Please design the turning piece that connects a reducer's output to a robot's wrist fork. Distances are forward from the output's face.

The output is 86 across, with six M5 threads on a 66 circle. A fixed lip seal, 95 bore, runs on our piece from 4 to 16, and the fixed arm ends at 17. A 20 mm shaft passes along the axis. Under the fixed arm's end is a 4 mm slot, its floor at radius 61, for a gauge key that sets the joint's zero; the key must drop into our piece too.

The fork seats at 76. It has a spigot of 93.9, 4 long, four screws M6 on a 108 circle (±20° about top and bottom), a 5 mm dowel at radius 55 on the right, looking forward, and an O-ring of 94 × 2 to be housed round the spigot. Behind it a 70 mm flange reaches back to 62 with its screw heads.

Torque is 98 N m at most, bending 100 N m, speed 300°/s. Grease inside, spatter outside. Every gram counts at the arm's end. Yearly need: 300.

Everything here is round about one axis, so it is turned, from 6061-T6 for weight.

A 12 mm floor bolts to the reducer, with a 3 mm deep register for its 86 mm rim. The six M5 screws each hold 98 / 0.033 / 6 = 495 N by friction. Ahead of the floor the bore is 80, which lets their heads and a key in, and then 94 for the fork's spigot.

The seal runs on a 95 mm journal. At 300°/s that is only 0.25 m/s, but bare aluminium won't do under the lip even so: it has only about 95 HB, and welding dust that beds in the rubber would groove it and let the grease out. So the journal is hard-anodised, 0.05 mm thick, and polished to Ra 0.4. Half of that skin grows outward, so the journal is turned to 94.95 mm to finish at 95; all else is masked, so that the fits and threads keep their size. Wear should still be watched. A shoulder at 19 stays 2 mm clear of the fixed arm.

The outside is 116, but the front rim grows to 122. At 116 the M6 threads would have 1 mm of wall outside them; now they have 4. A step at the bore's mouth houses the O-ring. A 4 mm slot below is for a zeroing gauge.

The part in CadQuery (millimetres):

```python
"""Wrist neck. x runs forward from the wrist centre, so the output's face lies at x = -252; z is up."""

import math
import cadquery as cq

PITCH = {6: 1}
CLEAR = {5: 5.5}
LEAD = 0.5  # lead-in chamfer of seats, spigots and shafts
GLAND_WIDE = 2.6
GLAND_DEEP = 1.6
ZERO_WIDE = 4


def polar(radius, degrees):
    return radius * math.cos(math.radians(degrees)), radius * math.sin(math.radians(degrees))


J4_OUT = 86
J4_OUT_PCD = 66
NECK_X, NECK_D, NECK_FLOOR, FORK_SPIGOT = (-255, -233, -196, -176), (95, 116, 122), -240, 94
FORK_SCREWS = [polar(108 / 2, angle) for angle in (70, 250, 110, 290)]
FORK_DOWEL = (-55, 0)


def blind_hole(d, depth, core, deep):
    """A blind thread or reamed hole along -x from the origin; deep is how deep the drill's full diameter goes."""
    tip = deep + core / 2 * math.tan(math.radians(20))
    return (
        cq.Workplane("XY")
        .polyline([(0, 0), (0, d / 2), (-depth, d / 2), (-depth, core / 2), (-deep, core / 2), (-tip, 0)])
        .close()
        .revolve(360, (0, 0, 0), (1, 0, 0))
    )


J4_FACE = -252
# Both outlines are (x, radius) and run from the high end to the low end
# The seal's journal, NECK_D[0] across, is hard-anodised 0.05 thick and polished to Ra 0.4; this is its finished size
NECK_OUTSIDE = [
    (NECK_X[3], NECK_D[2] / 2 - LEAD),
    (NECK_X[3] - LEAD, NECK_D[2] / 2),
    (NECK_X[2] + 2, NECK_D[2] / 2),
    (NECK_X[2] - 1, NECK_D[1] / 2),
    (NECK_X[1] + 2, NECK_D[1] / 2),
    (NECK_X[1], NECK_D[1] / 2 - 2),
    (NECK_X[1], NECK_D[0] / 2),
    (NECK_X[0] + 2, NECK_D[0] / 2),
    (NECK_X[0], NECK_D[0] / 2 - 1),
]
NECK_INSIDE = [
    (NECK_X[3], FORK_SPIGOT / 2 + GLAND_WIDE),
    (NECK_X[3] - GLAND_DEEP, FORK_SPIGOT / 2 + GLAND_WIDE),
    (NECK_X[3] - GLAND_DEEP, FORK_SPIGOT / 2),
    (NECK_X[1] + 12, FORK_SPIGOT / 2),
    (NECK_X[1] + 5, 40),
    (NECK_FLOOR, 40),
    (NECK_FLOOR, 15),
    (J4_FACE, 15),
    (J4_FACE, J4_OUT / 2),
    (NECK_X[0] + LEAD, J4_OUT / 2),
    (NECK_X[0], J4_OUT / 2 + LEAD),
]

neck = (
    cq.Workplane("XY")
    .polyline(NECK_OUTSIDE + NECK_INSIDE[::-1])
    .close()
    .revolve(360, (0, 0, 0), (1, 0, 0))
)

# J4 screws
neck = neck.cut(
    cq.Workplane("YZ", origin=(NECK_FLOOR, 0, 0))
    .polarArray(J4_OUT_PCD / 2, 0, 360, 6)
    .circle(CLEAR[5] / 2)
    .extrude(J4_FACE - NECK_FLOOR)
)

# fork screws
fork_screw = blind_hole(6, 13, 6 - PITCH[6], 13 + 3 * PITCH[6])
for y, z in FORK_SCREWS:
    neck = neck.cut(fork_screw.translate((NECK_X[3], y, z)))

# dowel
neck = neck.cut(blind_hole(5, 9, 5 - 0.2, 9 + 2).translate((NECK_X[3], *FORK_DOWEL)))

# zero slot
neck = neck.cut(
    cq.Workplane("XY", origin=(NECK_X[1] - 3 + 13 / 2, 0, -55))
    .slot2D(13 + ZERO_WIDE, ZERO_WIDE)
    .extrude(-3.5)
)

result = neck
```
